- Carries the blades of a small centrifugal fan wheel and drives them from the hub, in fumes of 160 °C.
- Datum: wheel axis and the plane of the blades' upper ends; z points away from the inlet.
- Hub: 15 mm across, shoulder at z −2, with a hexagon of 9 mm across flats that is spread over the plate.
- Blades: 30, each with two tabs of 2 x 0.5 mm to put through and fold over. The tabs stand at radius 46.1, turned 24° back from the radius, and at radius 54.6, turned 50° forward and 1.3° ahead. The wheel turns anticlockwise, seen from +z.
- Casing wall: z 4.
- Set screw: radial in the hub at z −10, under a corner of the hexagon. A straight key reaches it from outside between two blades, so this corner points midway between two inner tabs, 6° from each.
- Loads: 0.02 N m; each blade pulls outwards with 11 N, half of it here.
- 200,000 a year.

A disc with 60 slots and a shaped hole is work for a progressive die. Galvanised steel DX51D, 0.6 mm thick, resists the fumes without a later coat and keeps the wheel light.

The middle is dished by 2 mm over a 36 mm floor. This reaches the hub's shoulder, keeps the spread metal of the hexagon below the plate's face and stiffens the thin sheet where the torque enters. The hexagon passes the torque by its shape.

Each slot is 0.12 mm larger than its tab both ways, so thirty blades can be dropped in together. The disc is 114 mm across, which leaves about 1.5 mm of sheet outside the outer slots. The pull there is under 6 N a blade.

The part in CadQuery (millimetres):

```python
"""Back plate."""

import math

import cadquery as cq

WHEEL_D = 114
PLATE_T = 0.6
DISH_D = 36
DISH_H = 2
BLADES = 30
BLADE_T = 0.5
BLADE_ROOT = 43.5
BLADE_LEAN = -25
BLADE_FLAT, BLADE_BEND, BLADE_TURN, BLADE_LIP = 5.5, 4, 75, 2.5
TENON_AT = 2.7
TENON_W = 2
SLOT_PLAY = 0.12
BLADE_PHASE = -5
SPIGOT_AF = 9
BLADE_PLACES = [
    cq.Location((0, 0, 0), (0, 0, BLADE_PHASE + 360 * k / BLADES))
    * cq.Location((BLADE_ROOT, 0, 0), (0, 0, BLADE_LEAN))
    for k in range(BLADES)
]
TENONS = [
    cq.Location((TENON_AT, 0, 0)),
    cq.Location((BLADE_FLAT, BLADE_BEND + BLADE_T, 0), (0, 0, BLADE_TURN))
    * cq.Location((BLADE_LIP - TENON_W / 2, -BLADE_BEND - BLADE_T, 0)),
]


def turned(*profile):
    """A solid of revolution about z, from (radius, z) points."""
    return cq.Workplane("XZ").polyline(profile).close().revolve(360, (0, 0, 0), (0, 1, 0))


def blade_slots():
    middle = cq.Location((0, BLADE_T / 2, 0))
    return (
        cq.Workplane("XY")
        .pushPoints([place * tenon * middle for place in BLADE_PLACES for tenon in TENONS])
        .rect(TENON_W + SLOT_PLAY, BLADE_T + SLOT_PLAY)
        .extrude(DISH_H + 1, both=True)
    )


def spigot_hole():
    return (
        cq.Workplane("XY")
        .polygon(6, SPIGOT_AF / math.cos(math.pi / 6))
        .extrude(DISH_H + 1, both=True)
    )


underside = [(0, -DISH_H), (DISH_D / 2, -DISH_H), (DISH_D / 2 + DISH_H, 0), (WHEEL_D / 2, 0)]
plate = (
    turned(*underside, *[(r, z + PLATE_T) for r, z in reversed(underside)])
    .cut(blade_slots())
    .cut(spigot_hole())
)

result = plate
```
